A track tensioner pushes against a steel block that stands on top of a hollow track beam. The beam's top is only 5 mm thick and would flex under the block. The part wanted here goes between the two and leads the push out toward the beam's side walls.

Requirements, with x rearward from the block's front face:

- Block: 45 mm long, 60 mm wide, its underside 10 mm above the beam. The push acts 40 mm above the beam, rearward, up to 16 kN at peak track pull.
- Beam: 138 mm wide outside, walls 5 mm, flat across the middle 118 mm.
- A sliding fork surrounds the place. Its opening is 108 mm wide, and its front edge comes to x −21 with the track slackened.
- A fixed ledge begins at x 100.
- Two per machine, 600 a year, in mud and wash water.

With the push 40 mm up, the block tries to tip: 16 kN × 40 mm = 640 N·m. The foot must be longer than the block to resist that, and wider to reach the walls.

I make it a laser-cut plate of S235, welded to block and beam, 85 × 104 mm and 10 mm thick, which fills the height under the block. Over 85 mm the tipping moment becomes a pair of 7.5 kN forces; over the block's own 45 mm it would be 14 kN.

Each side edge ends 12 mm from the wall's inner face, where the block alone would stop 34 mm away and load the middle of the thin top. The edges still lie on the flat and clear the fork's opening by 2 mm a side. Welds there must stay within that gap; the rear edge, which the fork does not pass, has room for a full one. With square edges the plate would leave too little room: a fillet 2 mm wide has a throat of 1.4 mm, and one in the 3 mm before the front edge, which the tipping lifts, has 2.1 mm, where a load-bearing weld needs at least 3 mm. So the underside has a 5 mm × 45° bevel along the front and both sides, milled after the laser cutting, which the welds fill flush with the edges. Their throat is 5 mm, and still 3 mm if the innermost 2 mm of so narrow a groove don't fuse.

The plate starts at x −18, 3 mm short of the slackened fork. Corners are rounded 5 mm.

The model, in build123d:

```python
"""Tension foot. Leads the tensioner's push from the block out toward the beam's walls.

x runs rearward, with the block's front face at x = -372; z = 0 is the beam's top.
"""

import math
from build123d import *

LUG_T = 10
TENSION_FOOT_X, TENSION_FOOT_HALF = (-390, -305), 52
FOOT_BEVEL = 5  # at 45 degrees under the front and side edges; the welds fill it flush, since the fork passes close by


def outline(corners):
    """The face inside these corners; a third number rounds a corner."""
    points, ends, edges = [Vector(c[:2]) for c in corners], [], []
    for k, b in enumerate(points):
        u, v = (points[k - 1] - b).normalized(), (points[(k + 1) % len(points)] - b).normalized()
        back = corners[k][2] / math.tan(math.radians(u.get_angle(v)) / 2) if len(corners[k]) > 2 else 0
        ends.append((b + u * back, b + v * back, -u))
    for k, (start, end, way) in enumerate(ends):
        if (start - ends[k - 1][1]).length > 1e-6:
            edges.append(Edge.make_line(ends[k - 1][1], start))
        if (end - start).length > 1e-6:
            edges.append(Edge.make_tangent_arc(start, way, end))
    face = Face(Wire(edges))
    return face if face.normal_at().Z > 0 else -face


def window(x0, x1, y0, y1, r=0, mode=Mode.SUBTRACT):
    add(outline([(x, y, r) if r else (x, y) for x, y in ((x0, y0), (x1, y0), (x1, y1), (x0, y1))]), mode=mode)


with BuildPart() as foot:
    with BuildSketch():
        window(*TENSION_FOOT_X, -TENSION_FOOT_HALF, TENSION_FOOT_HALF, 5, Mode.ADD)
    extrude(amount=LUG_T)
    # Each bevel's cutter stands 1 outside the plate; the rear edge stays square
    front, side_y, leg = TENSION_FOOT_X[0] - 1, TENSION_FOOT_HALF + 1, FOOT_BEVEL + 2
    with BuildSketch(Plane.XZ):
        add(outline([(front, -1), (front + leg, -1), (front, leg - 1)]))
    extrude(amount=side_y, both=True, mode=Mode.SUBTRACT)
    with BuildSketch(Plane.YZ.offset(front)):
        for side in (-1, 1):
            add(outline([(side * side_y, -1), (side * (side_y - leg), -1), (side * side_y, leg - 1)]))
    extrude(amount=TENSION_FOOT_X[1] + 1 - front, mode=Mode.SUBTRACT)

result = foot.part
```
